This piece beds a hand plane's blade at 45° and slides 0.8 mm each way on the body. Datum: the cutting edge, x back, z up from the sole; "up" means along the blade.

Blade: 50 mm wide, 2 mm thick, upper face through the datum. It is pressed on at 11.4 and 108.5 mm up, 350 N each, by a 9/32-24 screw 60 mm up. Under it a 16 x 3.3 mm screw head, 78 mm up, travels 2.3 mm down and 1.9 up. A tilting lever pivots on a 4 mm rivet 116.5 mm up.

Body: front seats at z 3, x 7 to 26, beside a 6.2 mm guide rib up to z 9.5. Rear seats at z 17, with 5.5 mm screws at x 38, y ±13, under 12 mm washers.

Behind: a left-hand 9/32-24 stud at x 67, z 39; a 3 mm cross pin at x 75.3, z 59.8, for a 6 mm wide yoke; a 7/32-24 clip screw at x 50, z 22.5.

Dusty, damp workshops. 20,000 a year.

The blade must be backed wherever it is pressed, so the face runs from 7.9 to 113 mm up. It is 48 mm wide, but at 108.5 mm only two 4 mm lands remain beside the lever's pocket. Cast iron, sand cast and then milled, gives a stiff, flat bed. Shallow cast hollows leave less face to machine.

The plate is 5 mm thick. A pocket 4 mm deep for the travelling screw head would leave 1 mm, so a spine 22 mm wide runs up the back and leaves 3.7 mm. The spine also carries the stud's boss and the cross pin. The yoke swings in a 6.35 mm slot. Beyond 113 mm the face steps down to a shelf for the lever.

Below, a 6.35 mm notch runs on the guide rib. The clamp screws pass slots 7.1 mm long, which give the 0.8 mm each way. Their washers lie in wells 14 mm wide with 5 mm floors. Cast faces are painted, bright ones oiled.

The part in FreeCAD (millimetres):

```python
"""Frog."""

from math import copysign, cos, radians, sin, tan
import FreeCAD as App
import Part
from FreeCAD import Vector

ROD_THREAD = (5.486, 1.058)
CAP_THREAD = (7.14, 1.058)  # 9/32-24: cap screw and, left-handed, the depth stud
CLIP_THREAD = (5.56, 1.058)  # 7/32-24
BED_ANGLE, DRAFT = 45, 1.5
BED = App.Rotation(Vector(0, 1, 0), -BED_ANGLE)
WIDTH = 62
PAD_Z = 3
SEAT_Z = 17
FROG_SCREW_X, FROG_SCREW_Y = 38, 13
IRON_T = 2
WINDOW_X = 95.5
CAP_SCREW_X = 60
PIN_D = 3
FROG_TOP, FROG_REAR, PLATE_BACK = 123, 50, -7
FROG_TOE, FROG_FOOT, FROG_STEP, FROG_PARTING, SPINE_BACK = 7, 16, 28, -3.5, -9.7  # the face runs down to the mouth, past the cap's nose
PANELS, PANEL_DEPTH = [(26, 13.5, 18, 13), (77, 16.5, 18, 7)], 1.2  # cast hollows between the lands: x, y, length, width
FROG_PLAN = [(5, 24), (90, 24, 12), (108, 12.5, 15), (FROG_TOP, 12.5, 4)]  # under the iron
SPINE_PLAN = [(35, 11), (FROG_TOP - 0.5, 11, 3)]
STUD_BOSS_X, STUD_Z, SPINE_FOOT, LUG_X, LUG_Z = 67, 39, 28.5, 80, 55
WELL_L, WELL_D, WELL_Z, FROG_TRAVEL, NOTCH_W, NOTCH_END, NOTCH_Z = 15, 14, 22, 0.8, 6.35, 26, 11
FROG_SLOT_L, FROG_SLOT_W = ROD_THREAD[0] + 2 * FROG_TRAVEL, 6
HEAD_POCKET, DISC_POCKET, POCKET_DEPTH, POCKET_R = (78.5, 21.5, 19), (106, 18, 18), 4, 5  # x, length, width; the first one's lower end stops the blade
YOKE_SLOT_X, YOKE_SLOT_L, YOKE_SLOT_W = 93, 21, 6.35
LEVER_SEAT_X, CLIP_SCREW_Z, CAP_DEPTH, STUD_DEPTH, CLIP_DEPTH = 113, 22.5, 10.2, 9.6, 8.5
YOKE_N = -11
PIVOT = BED.multVec(Vector(WINDOW_X, 0, YOKE_N))
LEVER_T = 1.9
LEVER_TOP = -2.7
LEVER_X = 116.5
RIVET_D = 4
RIVET_HOLE = RIVET_D + 0.1
FROG_SCREWS = [(FROG_SCREW_X, y) for y in (-FROG_SCREW_Y, FROG_SCREW_Y)]


def both_sides(half):
    return [(x, -y, *r) for x, y, *r in half] + half[::-1]


def outline(corners, inset=0, z=0):
    """A closed outline of (x, y) or (x, y, radius) corners; an inset needs them counterclockwise."""
    parts = []
    for before, (x, y, *r), after in zip(corners[-1:] + corners[:-1], corners, corners[1:] + corners[:1]):
        corner = Vector(x, y, z)
        back = (Vector(before[0], before[1], z) - corner).normalize()
        onward = (Vector(after[0], after[1], z) - corner).normalize()
        turn = onward.cross(back).z
        corner = corner + (back + onward) * (inset / turn)
        if r:
            radius = r[0] - copysign(inset, turn) if inset >= 0 else r[0] + copysign(-inset, turn)
            half = back.getAngle(onward) / 2
            reach = radius / tan(half)
            start, end = corner + back * reach, corner + onward * reach
            middle = corner + (back + onward).normalize() * (radius / sin(half) - radius)
            parts.append((start, end, Part.Arc(start, middle, end).toShape()))
        else:
            parts.append((corner, corner, None))
    edges = []
    for previous, (start, end, arc) in zip(parts[-1:] + parts[:-1], parts):
        edges.append(Part.LineSegment(previous[1], start).toShape())
        if arc:
            edges.append(arc)
    return Part.Wire(edges)


def on_bed(along, above):
    """x and z of a point that is given along the iron and above it."""
    point = BED.multVec(Vector(along, 0, above))
    return point.x, point.z


def bed_z(x, above):
    """The height at x of a plane parallel to the iron."""
    return x * tan(radians(BED_ANGLE)) + above / cos(radians(BED_ANGLE))


def bed_plane(above, along=0, across=0):
    """A placement parallel to the iron."""
    return App.Placement(BED.multVec(Vector(along, across, above)), BED)


def facing_heel(x, z):
    return App.Placement(Vector(x, 0, z), App.Rotation(Vector(0, 1, 0), 90))


def placed(shape, placement):
    shape.Placement = placement
    return shape


def tapered(corners, height, angle):
    """A prism that narrows by the angle away from its outline."""
    inset = abs(height) * tan(radians(angle))
    return Part.makeLoft([outline(corners), outline(corners, inset, height)], True, True)


def drafted(plan, parting, angle=DRAFT):
    """A symmetric plan, drawn out both ways from its parting plane with draft."""
    corners = both_sides(plan)
    return placed(tapered(corners, 36, angle).fuse(tapered(corners, -36, angle)), parting)


def shaped(plan, side):
    """What a drafted plan and a side view have in common."""
    profile = Part.Face(outline(side, z=-WIDTH)).extrude(Vector(0, 0, 2 * WIDTH))
    return plan.common(profile.rotated(Vector(0, 0, 0), Vector(1, 0, 0), 90))


def rounded_rect(length, width, radius):
    x, y = length / 2, width / 2
    return [(-x, -y, radius), (x, -y, radius), (x, y, radius), (-x, y, radius)]


def slot(length, width, height):
    """A slot with round ends, along x."""
    r = width / 2
    x = length / 2 - r
    wire = Part.Wire([
        Part.LineSegment(Vector(-x, -r, 0), Vector(x, -r, 0)).toShape(),
        Part.Arc(Vector(x, -r, 0), Vector(x + r, 0, 0), Vector(x, r, 0)).toShape(),
        Part.LineSegment(Vector(x, r, 0), Vector(-x, r, 0)).toShape(),
        Part.Arc(Vector(-x, r, 0), Vector(-x - r, 0, 0), Vector(-x, -r, 0)).toShape(),
    ])
    return Part.Face(wire).extrude(Vector(0, 0, height))


def tap_drill(thread, depth):
    """Diameter and full depth of the drilled hole under a blind thread."""
    return round(thread[0] - thread[1], 1), round(depth + 1.8 * thread[1], 1)


def tapped_hole(thread, depth, placement):
    core, drilled = tap_drill(thread, depth)
    points = [
        (0, 0), (thread[0] / 2, 0), (thread[0] / 2, -depth), (core / 2, -depth),
        (core / 2, -drilled), (0, -drilled - core / 2 * tan(radians(20))), (0, 0),
    ]
    profile = Part.Face(Part.makePolygon([Vector(x, 0, z) for x, z in points]))
    return placed(profile.revolve(Vector(0, 0, 0), Vector(0, 0, 1), 360), placement)


def frog_casting():
    parting, top, face = bed_plane(FROG_PARTING), FROG_TOP + 1, -IRON_T
    frog = shaped(drafted(FROG_PLAN, parting), [
        (FROG_TOE, PAD_Z), (FROG_FOOT, PAD_Z), (FROG_STEP, SEAT_Z), (FROG_REAR, SEAT_Z),
        (FROG_REAR, bed_z(FROG_REAR, PLATE_BACK), 4),
        on_bed(top, PLATE_BACK), on_bed(top, face), (FROG_TOE, bed_z(FROG_TOE, face)),
    ])
    spine = shaped(drafted(SPINE_PLAN, parting), [
        (FROG_REAR - 5, SPINE_FOOT), (STUD_BOSS_X, SPINE_FOOT, 3), (STUD_BOSS_X, LUG_Z, 3),
        (LUG_X, LUG_Z, 4), (LUG_X, bed_z(LUG_X, SPINE_BACK), 3),
        on_bed(top, SPINE_BACK), on_bed(top, PLATE_BACK + 1),
        (FROG_REAR - 5, bed_z(FROG_REAR - 5, PLATE_BACK + 1)),
    ])
    frog = frog.fuse(spine).removeSplitter()
    for x, y, length, width in PANELS:
        for across in (-y, y):
            panel = tapered(rounded_rect(length - 2, width - 2, 2), 3, -20)
            frog = frog.cut(placed(panel, bed_plane(-IRON_T - PANEL_DEPTH, x, across)))
    return frog


frog = frog_casting()
for x, length, width in (HEAD_POCKET, DISC_POCKET):
    pocket = Part.Face(outline(rounded_rect(length, width, POCKET_R))).extrude(Vector(0, 0, -POCKET_DEPTH))
    frog = frog.cut(placed(pocket, bed_plane(-IRON_T, x)))
frog = frog.cut(placed(slot(YOKE_SLOT_L, YOKE_SLOT_W, -16), bed_plane(-IRON_T, YOKE_SLOT_X)))
lever_seat = Part.makeBox(30, WIDTH, 5, Vector(0, -WIDTH / 2, 0))
frog = frog.cut(placed(lever_seat, bed_plane(LEVER_TOP - LEVER_T, LEVER_SEAT_X)))
frog = frog.cut(placed(Part.makeCylinder(RIVET_HOLE / 2, 10), bed_plane(-IRON_T - 10, LEVER_X)))
frog = frog.cut(tapped_hole(CAP_THREAD, CAP_DEPTH, bed_plane(-IRON_T, CAP_SCREW_X)))
for z, length, width in ((WELL_Z, WELL_L, WELL_D), (SEAT_Z, FROG_SLOT_L, FROG_SLOT_W)):  # screw wells and slots
    for x, y in FROG_SCREWS:
        frog = frog.cut(slot(length, width, 30).translated(Vector(x, y, z)))
frog = frog.cut(slot(2 * NOTCH_END, NOTCH_W, NOTCH_Z))  # notch over the guide
frog = frog.cut(tapped_hole(CAP_THREAD, STUD_DEPTH, facing_heel(STUD_BOSS_X, STUD_Z)))
frog = frog.cut(tapped_hole(CLIP_THREAD, CLIP_DEPTH, facing_heel(FROG_REAR, CLIP_SCREW_Z)))
frog = frog.cut(Part.makeCylinder(PIN_D / 2, WIDTH, PIVOT - Vector(0, WIDTH / 2, 0), Vector(0, 1, 0)))

result = frog.removeSplitter()
Part.show(result)
```
